This 40 mm square slide carries welding tools and runs 23 mm in a 40.00 mm square lined passage, 147.4 mm long, that begins 115 mm from its tip when extended; a rubber seal and a wiper rub on all four sides and edges. Measured from the tip, tooling needs 11 mm holes at 10 and 40 mm and 8 mm dowel holes at 25 and 55 mm, through both ways, and four M8 threads on a 25 mm square in the end; a shroud takes two M5 screws on each flank at 71.8 mm, 25 mm apart; a 10 mm flag stands on top at 205 mm on an M6 screw; and at 290 mm a 3/4-16 stud enters 26 mm and clamps a 36 mm hub with 39 kN. Tools load it with 445 N, 150 mm ahead of the tip, and it takes blows of about 22 kN through the stud; 1,000 a year.

The passage asks for an exact, hard-wearing square, and the blows ask for a tough core. Pre-toughened 42CrMo4 bar is milled, drilled, ground to 39.97 mm, polished and given 0.01 mm of hard chrome. It then measures 39.99 mm, leaving 0.01 mm of play.

Stiffness is ample: the tool load bends the 115 mm overhang by about 0.015 mm at the tip. The long edges are rounded to 1.5 mm and polished, because a seal lip cannot follow a sharp corner.

The dowel holes stay unplated to keep their fit. The M8 threads in the end pass the first 11 mm cross hole with 3 mm of metal between. The flag stands in a spot face 0.5 mm deep. The rear thread is 32 mm deep, so the stud clamps the hub before it reaches the bottom.

The model, in CadQuery:

```python
"""Ram. The tip is at the origin and the ram runs along +y."""

from math import radians, tan
import cadquery as cq

EDGE = 0.5  # chamfer on machined edges and hole mouths
DRILL_POINT = 118
# Tapped holes: d, pitch, drill, depth, drilled
TOOL_TAP = (8, 1.25, 6.8, 16, 19)  # M8
COUPLER_TAP = (19.05, 1.588, 17.5, 32, 35)  # 3/4-16 UNF
SHROUD_TAP = (5, 0.8, 4.2, 10.5, 13)  # M5, depths
FLAG_TAP = (6, 1, 5, 13.5, 16)  # M6
RAM, RAM_L, RAM_EDGE = 39.97, 290, 0.8  # as ground; plated it measures 39.99
RAM_R = 1.5  # the long edges are rounded and polished for the lips of seal and wiper
NAAMS_FIRST, NAAMS_PITCH = 10, 15  # NAAMS L-block pattern
NAAMS_SCREW_D, NAAMS_DOWEL_D = 11, 8  # H7 and left unplated, for ISO 8734 8 m6 dowels
NAAMS_SCREWS = [NAAMS_FIRST, NAAMS_FIRST + 2 * NAAMS_PITCH]
NAAMS_DOWELS = [NAAMS_FIRST + NAAMS_PITCH, NAAMS_FIRST + 3 * NAAMS_PITCH]
TOOL_SQUARE = 25
FLAG_AT, FLAG_SEAT_D, FLAG_SEAT_DEPTH = 205, 10.5, 0.5
SHROUD_AT = 67
SHROUD_SCREW_AT = 4.8
SHROUD_SCREW_PITCH = 25


def point_length(d):
    return d / 2 / tan(radians(DRILL_POINT / 2))


def turned(points):
    """A solid of revolution about z, from (radius, z) points."""
    return cq.Workplane("XZ").polyline(points).close().revolve(360, (0, 0), (0, 1)).val()


def at_points(places, tool):
    """The tool at each point of the workplane, its z along the normal."""
    return places.eachpoint(lambda loc: tool.moved(loc), True)


def tapped_hole(places, tap):
    """Blind tapped holes with the drill's point and a 90 degree countersink."""
    d, _, drill, depth, drilled = tap
    tool = turned(
        [
            (0, 0),
            (d / 2 + EDGE, 0),
            (d / 2, -EDGE),
            (d / 2, -depth),
            (drill / 2, -depth),
            (drill / 2, -drilled),
            (0, -drilled - point_length(drill)),
        ]
    )
    return at_points(places, tool)


def through_hole(places, d):
    """Holes right through the ram, countersunk at both ends."""
    tool = turned(
        [
            (0, -RAM / 2),
            (d / 2 + EDGE, -RAM / 2),
            (d / 2, -RAM / 2 + EDGE),
            (d / 2, RAM / 2 - EDGE),
            (d / 2 + EDGE, RAM / 2),
            (0, RAM / 2),
        ]
    )
    return at_points(places, tool)


ram_outline = cq.Workplane("XZ").rect(RAM, RAM).extrude(-RAM_L).edges("|Y").fillet(RAM_R)
ram = (
    cq.Workplane("XZ")
    .rect(RAM, RAM)
    .extrude(-RAM_L)
    .edges("not |Y")
    .chamfer(RAM_EDGE)
    .intersect(ram_outline)
)

for plane in ("XY", "ZY"):
    for d, stations in ((NAAMS_SCREW_D, NAAMS_SCREWS), (NAAMS_DOWEL_D, NAAMS_DOWELS)):
        places = cq.Workplane(plane).pushPoints([(0, y) for y in stations])
        ram = ram.cut(through_hole(places, d))

ram = ram.cut(tapped_hole(cq.Workplane("XZ").rarray(TOOL_SQUARE, TOOL_SQUARE, 2, 2), TOOL_TAP))

# On the ram's two sides, looking outward
for turn in (-90, 90):
    places = (
        cq.Workplane("XY")
        .transformed(rotate=(0, turn, 0))
        .workplane(offset=RAM / 2)
        .pushPoints([(way * SHROUD_SCREW_PITCH / 2, SHROUD_AT + SHROUD_SCREW_AT) for way in (-1, 1)])
    )
    ram = ram.cut(tapped_hole(places, SHROUD_TAP))

flag_seat = cq.Workplane("XY", origin=(0, FLAG_AT, RAM / 2 - FLAG_SEAT_DEPTH))
ram = ram.cut(flag_seat.circle(FLAG_SEAT_D / 2).extrude(FLAG_SEAT_DEPTH))
ram = ram.cut(tapped_hole(flag_seat.pushPoints([(0, 0)]), FLAG_TAP))

coupler_end = cq.Workplane("ZX", origin=(0, RAM_L, 0))
ram = ram.cut(tapped_hole(coupler_end.pushPoints([(0, 0)]), COUPLER_TAP))

result = ram
```
